Background: an inductive sensor looks out through the front of its metal barrel. The face cup closes that front and holds the sensing head. Distances are from the sensing face.

Requirements:
- Let an 800 kHz field through. The head's performance falls with distance, so put no more than 1 mm in front of it.
- Hold a ferrite core, 7.4 mm across and 4 mm high, flat against the inside of the face.
- Hold liquid resin up to 6 mm, poured with the face down.
- Admit a foil tube 7.6 mm across, whose front edge ends at 5 mm.
- Fit a barrel with a 9.4 mm bore, whose front end lies at 0.6 mm. It is pushed on from behind after the head has been trimmed, so nothing ahead of 6 mm may be squeezed.
- Keep a second resin, poured in from behind, from running out at the front.
- Pass through a nut with a 10.9 mm thread bore.
- Withstand coolant; 100,000 a year.

Plastic lets the field through, and PBT takes up little water, so the face keeps its thickness. The glass-filled grade stiffens it. The cup is injection moulded.

The face is 0.8 mm thick. A rim 10.8 mm across and 0.6 mm thick stops on the barrel's end and still passes the nut. Inside, the bore starts at 7.6 mm, which gives the core 0.1 mm a side, and widens by 0.5° of draft. Its mouth flares to 8 mm to lead in the foil tube.

The wall is 9.3 mm across, so it slips into the barrel without squeezing the head. Only a bead of 9.48 mm grips, by 0.08 mm on diameter. It lies at 7.6 to 8.4 mm, behind core and first resin, and closes the gap to the second resin. A 0.6 mm ramp behind it eases the barrel on. Bead and rim trap the wall between them, so two side jaws form it.

CAD program (OpenSCAD, mm):

```openscad
// Face cup.

$fn = 96;

DRAFT = 0.5;
BORE_D = 9.4;
LEAD_IN = 0.1;
FACE_D = 10.8;
RIM_T = 0.6;
FACE_R = 0.2;
FACE_T = 0.8;
CUP_BORE = 7.6;
CUP_PLAY = 0.1;
PRESS = 0.08;
BEAD_Z = 7.6;
BEAD_W = 0.8;
BEAD_RAMP = 0.6;
CUP_END = BEAD_Z + BEAD_W + BEAD_RAMP;
eps = 0.01;

// The inside of the face cup, from its floor to that level.
module cup_room(level) {
    depth = level - FACE_T;
    translate([0, 0, FACE_T])
        cylinder(h = depth, r1 = CUP_BORE / 2, r2 = CUP_BORE / 2 + depth * tan(DRAFT));
}

rim = FACE_D / 2;
wall = (BORE_D - CUP_PLAY) / 2;
bead = (BORE_D + PRESS) / 2;

module cup() {
    difference() {
        rotate_extrude()
            polygon(concat(
                [[0, 0]],
                [for (a = [-90 : 11.25 : 0])
                    [rim - FACE_R + FACE_R * cos(a), FACE_R + FACE_R * sin(a)]],
                [[rim, RIM_T], [wall, RIM_T], [wall, BEAD_Z - BEAD_RAMP], [bead, BEAD_Z],
                 [bead, BEAD_Z + BEAD_W], [wall, CUP_END], [0, CUP_END]]
            ));
        cup_room(CUP_END + eps);
        translate([0, 0, BEAD_Z + BEAD_W])  // leads the foil tube in
            cylinder(h = BEAD_RAMP + eps, r1 = CUP_BORE / 2,
                     r2 = CUP_BORE / 2 + 2 * LEAD_IN * (BEAD_RAMP + eps) / BEAD_RAMP);
    }
}

cup();
```
